On a toy plow, two rods run to the tail, and a rocker reverses the motion between them. It turns by 26° on a rivet in a beam.

Datum: the pivot's axis and the beam's inner face.
- The rivet has a 2.5 mm shank for the rocker, allows 1.5 mm of thickness and sets it 0.3 mm off the beam.
- The upper rod's end is 16 mm above the pivot, the lower rod's 11 mm below, on one straight line. Both are 1.6 mm wire hooked through the rocker.
- Both rods run with their centre line 3.2 mm from the beam's face.
- From 6.5 mm below the pivot a brace, 1.5 mm thick, lies against the beam. The lower rod must pass between brace and rocker.

The lower rod pushes with up to 30 N, the upper pulls with 22 N. Enamelled; 50,000 a year.

The brace decides the shape. A flat rocker would run into it, so the foot is joggled inward by 4.3 mm. That puts its face 4.6 mm from the beam and leaves 3.1 mm beside the brace, through which the 1.6 mm rod passes with 0.6 mm to the foot and 0.9 mm to the brace.

The joggle starts between the pivot and the brace's top edge. The sheet stays flat for 3.4 mm round the pivot, so the rivet's tail has a seat.

The material is 1.5 mm DC01, 8 mm wide, with round ends. The soft sheet takes the joggle's tight bends, 1.2 mm inside. At the pivot the stress is only 30 x 11 / 15.4 = 21 MPa.

The pivot hole is 2.6 mm, close on the rivet's shank, since rocker and rivet turn together. The rod holes are 1.9 mm, with play for enamel. The die pierces, notches, joggles and cuts off.

The part in OpenSCAD (millimetres):

```openscad
/*
Rocker. Its foot is joggled away from the beam to pass the brace.

X runs up the rocker from the pivot's axis, and Z away from the beam. z = 0 is the rocker's face toward the beam, 0.3 mm off it.
*/

$fn = 96;

T = 1.5;  // thickness of the sheet
BEND_R = 1.2;
WIRE_HOLE = 1.9;
PIVOT_SHANK = 2.5;
PIVOT_HOLE = PIVOT_SHANK + 0.1;
ARM_R = 4;
ROCKER_TOP = 16;
ROCKER_FOOT = 11;
JOGGLE = 4.3;  // of the rocker's foot and of the rods' ends
eps = 0.01;

top = ROCKER_TOP + ARM_R;
foot = -ROCKER_FOOT - 3.5;
mitre = T / 2 * tan(atan2(JOGGLE, 6.3 - 4.8) / 2);

// Corners of the bent sheet's section: x, z and bend radius
corners = [
    [top + eps, 0, 0],
    [-4.8 - mitre, 0, BEND_R + T],
    [-6.3 - mitre, JOGGLE, BEND_R],
    [foot - eps, JOGGLE, 0],
    [foot - eps, JOGGLE + T, 0],
    [-6.3 + mitre, JOGGLE + T, BEND_R + T],
    [-4.8 + mitre, T, BEND_R],
    [top + eps, T, 0],
];

function xy(p) = [p[0], p[1]];
function unit(v) = v / norm(v);

// Points of the arc of radius r that rounds corner p between its neighbours a and b
function arc(a, p, b, r) =
    let (
        u = unit(a - p),
        v = unit(b - p),
        half = acos(u * v) / 2,
        inward = unit(u + v),
        centre = p + inward * r / sin(half),
        middle = atan2(-inward[1], -inward[0]),
        swing = sign(u[0] * v[1] - u[1] * v[0]) * (90 - half),
        n = ceil($fn * (180 - 2 * half) / 360)
    )
    [for (i = [0 : n])
        let (t = middle + swing * (1 - 2 * i / n))
        centre + r * [cos(t), sin(t)]];

module section() {
    n = len(corners);
    polygon([
        for (i = [0 : n - 1])
            let (
                p = corners[i],
                a = corners[(i + n - 1) % n],
                b = corners[(i + 1) % n]
            )
            each (p[2] > 0 ? arc(xy(a), xy(p), xy(b), p[2]) : [xy(p)])
    ]);
}

module outline() {
    difference() {
        // Rounded ends
        hull()
            for (side = [-1, 1]) {
                translate([foot + 3.5, side * (ARM_R - 3.5)]) circle(r = 3.5);
                translate([top - 3.9, side * (ARM_R - 3.9)]) circle(r = 3.9);
            }

        circle(d = PIVOT_HOLE);
        for (x = [ROCKER_TOP, -ROCKER_FOOT])
            translate([x, 0]) circle(d = WIRE_HOLE);
    }
}

module rocker() {
    intersection() {
        rotate([90, 0, 0])
            linear_extrude(height = 2 * (ARM_R + eps), center = true)
                section();
        translate([0, 0, -eps])
            linear_extrude(height = JOGGLE + T + 2 * eps)
                outline();
    }
}

rocker();
```
